A gear puller has a disc on its screw that locks the jaws. The nut described here lets a fitter run that disc up and down with a spanner.

Heights are from the nut's lower face:
- Below: the disc's flat top, 38 mm across, of 42CrMo4 and tapped M16 × 2. Nut and disc must turn as one, on one unbroken thread.
- Through it: the M16 × 2 screw. Under the screw's 20 mm collar is an unthreaded neck, 14.7 mm in diameter and 5 mm long. The nut's top must be able to reach the collar.
- Outside: a 30 mm spanner.
- Height: at most 16 mm, as it takes up screw travel.

The puller's main pull doesn't pass through the nut. It sees oil, damp and knocks. Yearly need: 6,000.

Hexagon bar of 30 mm across flats already has the spanner faces, so the nut is only sawn and turned. The steel is 42CrMo4, like the disc, because the two are welded together and hardened as one piece.

The neck on the screw sets the inside. It is thicker than the thread's 13.8 mm core, so a nut threaded to the top would jam before the collar. A counterbore 17 mm wide and 5 mm deep swallows the neck, and the nut's top face meets the collar outside it.

That leaves 9 mm of thread in the 14 mm height, which runs on into the disc because both are tapped in one pass after welding.

Only the top corners are chamfered, at 30°. The lower face stays full, to sit flat on the disc with sharp flats for the weld.

The model, in CadQuery:

```python
"""Adjusting nut."""

from math import cos, radians, tan
import cadquery as cq

HEX_LAND = 0.2  # the chamfer of a hexagon begins so far inside its flats
THREAD_D = 16
NECK_L = 5
ADJUSTER_AF, ADJUSTER_H = 30, 14
RELIEF_D = 17  # a counterbore as deep as the unthreaded neck is long lets the nut reach the collar


def hexagon(across_flats, height, land=HEX_LAND):
    """A hexagon on z = 0, its corners chamfered at 30 degrees."""
    crown = across_flats / 2 - land
    drop = crown * tan(radians(30))
    prism = cq.Workplane("XY").polygon(6, across_flats / cos(radians(30))).extrude(height)
    chamfer = (
        cq.Workplane("XZ")
        .polyline([(crown, height), (2 * crown, height - drop), (2 * crown, height)])
        .close()
        .revolve(360, (0, 0, 0), (0, 1, 0))
    )
    return prism.cut(chamfer)


result = (
    hexagon(ADJUSTER_AF, ADJUSTER_H)
    .faces(">Z")
    .workplane(origin=(0, 0, ADJUSTER_H))
    .cboreHole(THREAD_D, RELIEF_D, NECK_L)
)
```
